- Passes the thrust of a turning steel stem to the thin steel diaphragm of a gas valve. It must not turn on the diaphragm, and it must hang on the stem so that both go in together.
- Datum: the underside of the stem's end button, valve open.
- Stem: button 5.8 mm across and 1.4 mm thick, on a 3.6 mm neck. A 17 mm flange begins 3.2 mm above the datum.
- Diaphragm: the middle of its top lies 4.0 mm below the datum.
- Seats under the diaphragm: rings of 5 to 9.6 mm, or 8 to 12.6 mm diameter, dished to a 40 mm radius.
- Cover: guides it in a 14 mm bore. One keyway, 2 mm wide, reaches 9.4 mm from the axis and takes a 1.5 x 4 mm steel pin. It is open toward the stem, and its floor lies 2.0 mm below the datum.
- Motion: 0.75 mm toward the seat while the stem makes half a turn.
- Load: 2,100 N to shut the valve, and 3,150 N when a hand forces the shut valve with 3 N m. Dry, no gas contact.
- 600 a year.

The stem turns but the diaphragm must not be rubbed, so the turning has to end inside this part. Brass runs on the steel button without seizing, and as no gas reaches it, brass is allowed.

- **T-slot:** 6 mm wide and 1.5 mm high under a 4 mm throat, open at the sides. The button slides in sideways and then carries the piston. The thrust lands on the slot's floor: 2,100 / 26 mm² = 80 MPa, or 120 MPa under a forcing hand's 3,150 N, which half-hard brass bar bears.
- **Key hole:** 1.5 mm, 2.55 mm deep in the side. The pin pressed into it stands out 1.45 mm into the cover's keyway and stops rotation.
- **Pressing face:** a 3 mm flat, then a 40 mm crown that matches the dished seats, so the load spreads over the whole ring. The rim is rounded by 0.3 mm to spare the thin diaphragm.
- **Body:** 13.9 mm across, to slide in the 14 mm bore. Its top stays 0.4 mm below the stem's flange.

The crown is turned on the bar, the slot milled and the key hole reamed.

CAD program (build123d, mm):

```python
"""Valve piston. Z points toward the stem; the datum, the underside of its button in the open valve, is at z = 15.4."""

import math
from types import SimpleNamespace as Sizes
from build123d import *

VALVE_STEM = Sizes(thread=10, pitch=1.5, foot=15.4, button=5.8, button_t=1.4, neck=3.6, flange=17, flange_z=18.6, collar=13.5,
                   collar_z=20.6, shoulder=26, d=8, handle_z=38, tip=6, tip_z=47, top=49.5, flat=0.8, flat_l=6)
PISTON = Sizes(d=14, z=11.4, face=3, crown=40, top=18.2, slot=6, slot_h=1.5, throat=4)  # its T-slot hangs on the stem's button
PISTON_KEY = Sizes(d=1.5, l=4, z=15.5, tip=8.4, slot=2, floor=13.4)  # a pin in the piston's side, and its slot in the cover
PLAY = 0.1
LEAD_IN = 0.3  # rounds the rim of the pressing face
DRILL_SLOPE = math.tan(math.radians(20))  # of a 140 degree point
UPWARD = (Align.CENTER, Align.CENTER, Align.MIN)


def outline(plane, *points):
    """A closed outline. (u, v, r) rounds that corner; (u, v, um, vm) is reached by an arc through (um, vm)."""
    with BuildSketch(plane) as sketch:
        with BuildLine():
            for a, b in zip(points, points[1:] + points[:1]):
                if len(b) == 4:
                    ThreePointArc(a[:2], b[2:], b[:2])
                elif math.dist(a[:2], b[:2]) > 1e-6:
                    Line(a[:2], b[:2])
        make_face()
        for u, v, r in (p for p in points if len(p) == 3):
            fillet(sketch.vertices().sort_by_distance((u, v, 0))[0], r)
    return sketch.sketch


def section(*points):
    """The half section of a piece that is turned about Z, as (radius, z)."""
    return outline(Plane.XZ, *points)


def steps(*rows):
    """Section points of diameters in a row, each given as (diameter, from, to)."""
    return [(d / 2, z) for d, *ends in rows for z in ends]


def drilling(plane, d, depth, at=(0, 0)):
    """The room that a drill leaves under a plane, to the depth of its full diameter."""
    with BuildPart() as room:
        revolve(section((0, 0), *steps((d, 0, -depth)), (0, -depth - DRILL_SLOPE * d / 2)), Axis.Z)
    return plane * Pos(*at) * room.part


def port_face(y):
    """A plane square to Y at that place, looking away from the origin."""
    return Plane((0, y, 0), (1, 0, 0), (0, math.copysign(1, y), 0))


def piston_rise(r):
    """Of its crowned face, at that radius."""
    return PISTON.crown - math.sqrt(PISTON.crown ** 2 - (r - PISTON.face / 2) ** 2)


p, key, r = PISTON, PISTON_KEY, (PISTON.d - PLAY) / 2
flank = (r + p.face / 2) / 2
with BuildPart() as part:
    revolve(section((0, p.z), (0, p.top), (r, p.top), (r, p.z + piston_rise(r), LEAD_IN),
                    (p.face / 2, p.z, flank, p.z + piston_rise(flank))), Axis.Z)
    with Locations((0, 0, VALVE_STEM.foot)):
        Box(p.d, p.slot, p.slot_h, align=UPWARD, mode=Mode.SUBTRACT)
        Box(p.d, p.throat, p.d, align=UPWARD, mode=Mode.SUBTRACT)
    add(drilling(port_face(r), key.d, r + key.l - key.tip, (0, -key.z)), mode=Mode.SUBTRACT)

result = part.part
```
